Each finger cord of a prosthetic hand ends on a small slider, and a parent takes up the cord's stretch by turning a screw. Design that slider.

It sits in a blind pocket, 5 mm square and 13 mm deep, open at the front. A tapping screw, 2.2 × 16 mm, comes through a 3 mm wall at the pocket's rear, so up to 13 mm of it reaches into the pocket. Turning the screw must draw the slider back and not spin it. In use it starts 6.5 mm off the pocket's floor and may go all the way.

The cord is 0.9 mm braided nylon, tied on ahead of the pocket's mouth, and pulls forward with up to 107 N if one finger alone is caught. There is free room in front. Five per hand, 250 a year.

A square bar can't turn in a square pocket. At 4.4 mm it has 0.3 mm of play on each side, enough for printed faces to slide. It is printed lying flat and solid in PLA, so the layers run along the pull.

The 1.8 mm pilot hole is 13.5 mm deep, so the screw's 13 mm never bottom. At the starting position 6.5 mm of the screw, its point included, are already in.

Length follows from that: behind the cord's eye 1.2 mm of plastic closes off the pilot hole, and 1.5 mm remains in front. That makes 18 mm. Even drawn fully in, 5 mm stand out of the pocket with the eye clear.

The eye is 1.8 mm wide, twice the cord. Beside it about 11.3 mm² are left, so 107 N give 9.5 MPa. All outer edges have a 0.3 mm chamfer.

The model, in build123d:

```python
"""Tensioner pin. Square, so that it can't turn: a pilot hole at the rear and an eye at the front."""

from build123d import *

LEAD_IN = 0.3
WAY = 2.0  # width of the cord passages elsewhere in the hand; the eye is 0.2 narrower
PIN_W = 4.4
PIN_L = 18
PIN_EYE = 2.4
PILOT_D = 1.8
PILOT_L = 13.5

with BuildPart() as pin:
    with BuildSketch(Plane.YZ):
        Rectangle(PIN_W, PIN_W)
    extrude(amount=PIN_L)
    chamfer(pin.edges(), LEAD_IN)
    with BuildSketch(Plane.YZ):
        Circle(PILOT_D / 2)
    extrude(amount=PILOT_L, mode=Mode.SUBTRACT)
    with Locations((PIN_L - PIN_EYE, 0, 0)):
        Cylinder(WAY / 2 - 0.1, 2 * PIN_W, mode=Mode.SUBTRACT)

result = pin.part
```
